Below a circuit breaker's terminal strip, control wires at 230 V hang in the open before they disappear into the front cover. This part keeps fingers off them and comes off with a screwdriver for service.

Take the line through the strip's two fixing posts as datum.

- The posts are 254 mm apart, 6.5 mm across at their ends, with 2.5 mm pilot holes 12 mm deep. Their ends are level with the strip's front.
- The wires hang at least 9 mm behind that front, up to 113 mm either side of the middle.
- At each side of the wires, 117 to 119 mm from the middle, an end wall of the strip reaches forward to the strip's front and down to 18.2 mm below the line.
- Between these walls the strip's front has its lower edge 4.7 mm above the line. A label with the terminals' numbers starts 6 mm above it and must stay readable.
- The front cover's top is 24.5 mm below the line.
- The strip ends 135 mm from the middle.
- It carries no working load, and must insulate and not feed a fire.
- 3,000 a year.

A flat strip across the two posts is enough, since the wires already lie at least 9 mm behind it and the strip's end walls shut off the sides, down to 6.3 mm above the front cover. Flame-retardant polycarbonate insulates and is tough enough to be taken off and refitted. It is injection moulded, with its edges drafted by 1° to leave the tool.

- **Height 26 mm:** the upper edge is 5.5 mm above the posts' line. That laps the terminal strip by 0.8 mm and stops 0.5 mm short of the numbers. The lower edge ends 4 mm above the front cover, too narrow a gap for a finger.
- **Length 264 mm:** it runs 5 mm past each post's centre and stays within the strip's ends.
- **Thickness 2.5 mm:** the countersinks are 1.2 mm deep, which leaves 1.3 mm under the heads.
- **Holes:** two of 3.2 mm, countersunk to 5.6 mm, for 2.9 mm countersunk tapping screws. Their heads' cones measure 6.3 mm at the sharp edge, so they stand up to 0.35 mm proud, which does no harm here.

CAD program (FreeCAD, mm):

```python
"""Wire cover.

x = 0 is its middle. y points up, and the line through the posts lies at y = 351.5.
z = 0 is the back, which lies on the posts; z points to the front.
"""

import math

import FreeCAD as App
import Part
from FreeCAD import Vector


def about(middle, half):
    return middle - half, middle + half


SIDES = (-1, 1)
DRAFT = 1
HOOD_BROW = 331
COVER_WALL = 2.5
STRIP_SCREW_X = 127
WIRE_SCREW_Z = 351.5


def rect(u, v, radius, z, inset=0):
    """Rounded rectangle at height z, with its outline moved inwards by inset."""
    r = radius - inset
    corners = (
        (u[1] - radius, v[0] + radius, 270),
        (u[1] - radius, v[1] - radius, 0),
        (u[0] + radius, v[1] - radius, 90),
        (u[0] + radius, v[0] + radius, 180),
    )
    arcs = [Part.makeCircle(r, Vector(x, y, z), Vector(0, 0, 1), a, a + 90) for x, y, a in corners]
    edges = []
    for arc, following in zip(arcs, arcs[1:] + arcs[:1]):
        start = arc.valueAt(arc.LastParameter)
        end = following.valueAt(following.FirstParameter)
        edges += [arc, Part.makeLine(start, end)]
    return Part.Wire(edges)


# draft narrows the cover towards the front
inset = COVER_WALL * math.tan(math.radians(DRAFT))
outline = about(0, 132), (HOOD_BROW, 357), 1.5
cover = Part.makeLoft([rect(*outline, 0), rect(*outline, COVER_WALL, inset)], True, True)

# countersunk screw holes
sink = 2.8 - 1.6
for s in SIDES:
    x = s * STRIP_SCREW_X
    cover = cover.cut(Part.makeCylinder(1.6, COVER_WALL + 2, Vector(x, WIRE_SCREW_Z, -1)))
    cover = cover.cut(Part.makeCone(1.6, 2.8, sink, Vector(x, WIRE_SCREW_Z, COVER_WALL - sink)))

result = cover
Part.show(result)
```
